Wires have to pass through the middle of a robot's elbow joint, where a motor shaft with a 21 mm bore spins at 3,000 rpm; one part, turning slowly with the joint's output, must shield them and carry the output's angle to an encoder at the rear. From the output face, its lower end is pressed into a flange with a 17 mm bore between −3 and +4 mm. At the rear an encoder ring with a 17 mm bore and a 2 mm wide tongue begins at 115.6 mm over a 0.3 mm shim, followed at 119.9 mm by a 17 × 26 × 5 ball bearing and an M17 × 0.75 ring nut, 2.5 mm high. The wires lie in a sleeve 13.8 mm across. The torque is only bearing drag, and 1,000 are needed yearly.

The tube has to fit between a 13.8 mm sleeve and a 21 mm spinning bore. An outside of 19 mm leaves 1 mm all round to the shaft, and a bore of 14 mm lets the sleeve in, which makes the wall 2.5 mm. Drawn 6061 tube is close to that already, so turning removes little.

The lower end is 17.04 mm across for 7 mm, a press fit of 0.04 mm in the flange, and stops against a shoulder. That fixes the height of the encoder ring.

The rear seat is 16.98 mm across and begins at a shoulder 115.3 mm up. Shim, ring, bearing and nut go on from the end and are clamped against the shoulder, so they come off without a puller. A keyway 2 mm wide and 0.6 mm deep, open at the end, takes the ring's tongue and returns it at the same angle. It leaves 0.9 mm of wall, enough for bearing drag.

The model, in CadQuery:

```python
"""Elbow wire tube."""

import cadquery as cq

CLOSE_PLAY = 0.02  # off the pilots that line up a drive's bearings and encoder rings
LEAD_IN = 0.5
PLATE_T = 8
TUBE_BEARING_W = 5
RING_H = 3.5
RING_HUB = 0.8
READ_GAP = 1
PCB_T = 1.6
NUT_H = 2.5
THREAD_OUT = 0.3
SHIM_T = 0.3
POST_H = 6
TUBE_FLANGE_T, TUBE_HUB, TUBE_TIGHT = 3, 4, 0.04
KEY_W = 2
INDEX_DEPTH = 0.6
TONGUE_Z = 1.5

stack, stack_z, brake_h = 18, 11.5, 17
tube, tube_end, tube_bore = 19, 17, 14
tube_root = tube - 2

stack_top = stack_z + stack
plate_z = stack_top + 8
brake_z = plate_z + PLATE_T
reader_z = brake_z + brake_h + POST_H
output_ring_z = reader_z + PCB_T + READ_GAP
tube_bearing_z = output_ring_z + RING_H + RING_HUB
tube_top = tube_bearing_z + TUBE_BEARING_W + NUT_H + THREAD_OUT

nose, seat = 0, 44.5


def index_way(seat, ring_z, top):
    """The keyway in an encoder ring's seat, open at the top."""
    plane = cq.Plane(origin=(seat / 2 - INDEX_DEPTH, 0, top), xDir=(0, 0, 1), normal=(1, 0, 0))
    length = 2 * (top - ring_z - TONGUE_Z) + KEY_W
    return cq.Workplane(plane).slot2D(length, KEY_W).extrude(KEY_W)


def tube_lines():
    """The wire tube turns with the output. Its root is pressed into the flange up to a shoulder; its top carries the encoder ring, a bearing and their nut."""
    low, stop = -nose - TUBE_FLANGE_T, TUBE_HUB - nose
    root, r, end, bore = (tube_root + TUBE_TIGHT) / 2, tube / 2, (tube_end - CLOSE_PLAY) / 2, tube_bore / 2
    step, top = seat + output_ring_z - SHIM_T, seat + tube_top
    return ([(root - 0.3, low), (root, low + 0.3), (root, stop), (r, stop), (r, step), (end, step), (end, top - LEAD_IN), (end - LEAD_IN, top)],
            [(bore + 0.3, low), (bore, low + 0.3), (bore, top - 0.3), (bore + 0.3, top)])


outside, inside = tube_lines()

result = (
    cq.Workplane("XZ")
    .polyline(outside + inside[::-1])
    .close()
    .revolve(360, (0, 0), (0, 1))
    .cut(index_way(tube_end, output_ring_z, tube_top).translate((0, 0, seat)))
)
```
